This lever turns an eccentric's motion into the swing of a toy's leg, and is also the leg's hip shaft. One design must serve both sides: 120,000 a year.

Datum: the hip axis, with y up and z outwards from the toy's middle.

- Eccentric: 14 mm across, 4 mm throw, turning at 69 rpm about a point 37 mm above the hip; z 13.5 to 17.9.
- Inside, a fixed stub 9 mm across ends at z 17.8, with a thrust face at z 13.8.
- The torso's bearing is a bore from z 18 to 29.4. It tapers from 13.4 mm at its inner end to 13.2 mm at its outer one.
- The leg has a 10 mm square socket with rounded corners from z 29.8 to 37, and a 2.3 mm thread-forming screw that comes in from outside on the axis, down to z 30.6.
- A cockpit wall stands 15 mm in front of the axis, from 12 to 47 mm above it.

Worst load: 50 N at the ankle, 82 mm below the hip, while the eccentric holds the lever fast. It runs greased, indoors.

The load is 50 × 82 = 4,100 N mm at the hip, or 4,100/37 = 111 N at the eccentric. Plate, journal and square are one moulding, so no joint between them can work loose. Acetal slides well in the ABS bearing; on the eccentric, which is acetal too, it relies on the grease.

- **Slot:** 14.3 mm wide, which leaves 0.15 mm on each side of the eccentric, in a plate 3 mm thick.
- **Rim:** 2.8 mm at the far end, about 3.8 mm where the slot's lower corners begin, since bending grows towards the root. The flanks lean by the 6.2° swing. At full swing the front one lies along the cockpit wall, 0.6 mm off it.
- **Journal:** 13 mm thick at its outer end, with the bearing's taper, and a bore of about 9.2 mm for the stub, so it is borne at both ends. Torsion there is about 12 MPa.
- **Square:** 1.6 mm walls at the middle of each side, round a bore of about 6.9 mm. Taken as a round tube 10 mm across, without the corners, it sees 4,100 × 5/(π/32 × (10⁴ − 6.9⁴)) = 27 MPa; the corners lower that a little. Acetal yields in shear at about 65/√3 = 38 MPa, so it holds. A post inside takes the screw.

The plate is symmetrical, so it turns round for the other leg. The rim under 111 N is still to be tested.

The model, in CadQuery:

```python
"""Leg plate. The slotted lever on the hip's journal; its slot lies along y. The journal runs in the torso's bearing and on the gearbox's stub."""

import math
import cadquery as cq

WALL, DRAFT, PIN_DRAFT = 1.6, 1.0, 0.6
SNUG = 0.1
SCREW_L = 8
PILOT_D = 1.8
POST_D = 4.4
HIP = (10, 99)
LEG_OUT = 37
HUB_D, HUB_BORE, HUB_SQUARE, HUB_CORNER = 13, 9, 10, 2.5  # hip journal, the bore in which the gearbox's stub bears it, and its square
HUB_BEARING = 18
THIGH_IN = 7.2
CRANK = (10, 136)
THROW = 4
ECCENTRIC_D = 14
PLATE_L = math.dist(HIP, CRANK)
PLATE_Z, PLATE_RIM, PLATE_WAIST = (14, 17), 2.8, 8  # its faces; the rim at the slot's far end; half the width below the slot


def slope(angle):
    return math.tan(math.radians(angle))


def turned(profile):
    """A profile of (radius, z) turned about z."""
    return cq.Workplane("XZ").polyline(profile).close().revolve(360, (0, 0), (0, 1))


def peg(d, tip, root, lead=0.0):
    """A post, or a core pin, of diameter d at its tip, with draft towards its root and a lead-in at the tip."""
    way, wide = math.copysign(1, root - tip), d / 2 + abs(root - tip) * slope(PIN_DRAFT)
    edge = [(d / 2 - lead, tip), (d / 2, tip + way * lead)] if lead else [(d / 2, tip)]
    return turned([(0, tip), *edge, (wide, root), (0, root)])


def countersink(d, mouth, way, lead=0.3):
    """The lead-in of a hole whose mouth looks along z (way 1) or against it."""
    inner, outer = mouth - way * (lead + 0.1), mouth + way * 0.1
    return turned([(0, inner), (d / 2 - 0.1, inner), (d / 2 + lead + 0.1, outer), (0, outer)])


def pilot(mouth, end):
    """The hole in which a screw forms its thread, with a lead-in at its mouth."""
    way, taper = math.copysign(1, end - mouth), abs(end - mouth) * slope(PIN_DRAFT) / 2
    wide = PILOT_D / 2 + taper
    return turned([(0, mouth - way), (wide + 0.3, mouth - way), (wide + 0.3, mouth), (wide, mouth + 0.3 * way), (PILOT_D / 2 - taper, end), (0, end)])


low, high = PLATE_Z
wide, far, near = ECCENTRIC_D / 2 + 0.15, PLATE_L + THROW + 0.4, PLATE_L - THROW - 0.4
side, heel, end = wide + PLATE_RIM, HUB_D / 2 + 2, LEG_OUT - THIGH_IN - 0.05
square = (HUB_SQUARE - SNUG) / 2 + (LEG_OUT - end + 1) * slope(PIN_DRAFT)  # at its root


def flank(y):
    """Leans by the plate's swing: the rim grows towards its root, and clears the cockpit wall."""
    return (side + (far - y) * THROW / PLATE_L, y)


half = [(heel + 0.6, -heel), (PLATE_WAIST, 15), flank(near - wide), flank(far + side)]
outline = (
    cq.Sketch()
    .polygon([*half, *((-x, y) for x, y in half[::-1]), half[0]])
    .vertices(">>Y[1]").fillet(10).reset()
    .vertices("<Y").fillet(8).reset()
    .vertices(">Y").fillet(9).reset()
    .vertices("<X or >X").fillet(6).reset()
)
plate = cq.Workplane("XY", origin=(0, 0, low)).placeSketch(outline).extrude(high - low, taper=DRAFT)

# thrust collar
base, top, radius = high - 1, HUB_BEARING - 0.2, HUB_D / 2 + 1.4
shoulder = radius - (top - base) * slope(DRAFT)
plate = plate.union(turned([(0, base), (radius, base), (shoulder, top - 0.2), (shoulder - 0.2, top), (0, top)]))

hub_square = (
    cq.Workplane("XY", origin=(0, 0, end - 1))
    .placeSketch(cq.Sketch().rect(2 * square, 2 * square).vertices().fillet(HUB_CORNER + 0.1).reset())
    .extrude(LEG_OUT - end + 1, taper=PIN_DRAFT)
    .faces(">Z").edges().chamfer(0.7)
)
plate = plate.union(peg(HUB_D, end, high, 0.3)).union(hub_square)

slot = (
    cq.Workplane("XY", origin=(0, (near + far) / 2, low - 1))
    .rect(2 * wide, far - near + 2 * wide)
    .extrude(high - low + 2)
    .edges("|Z").fillet(6.5)
)
plate = (
    plate.cut(slot)
    .cut(peg(HUB_BORE, end - 2, low - 1))
    .cut(countersink(HUB_BORE + 0.3, low, -1))
    .cut(peg(HUB_SQUARE - 2 * WALL, LEG_OUT - WALL, end - 3))
    .union(peg(POST_D - 0.1, LEG_OUT + WALL - SCREW_L, LEG_OUT - 1))  # takes the hip's screw
    .cut(pilot(LEG_OUT, end))
)

result = plate
```
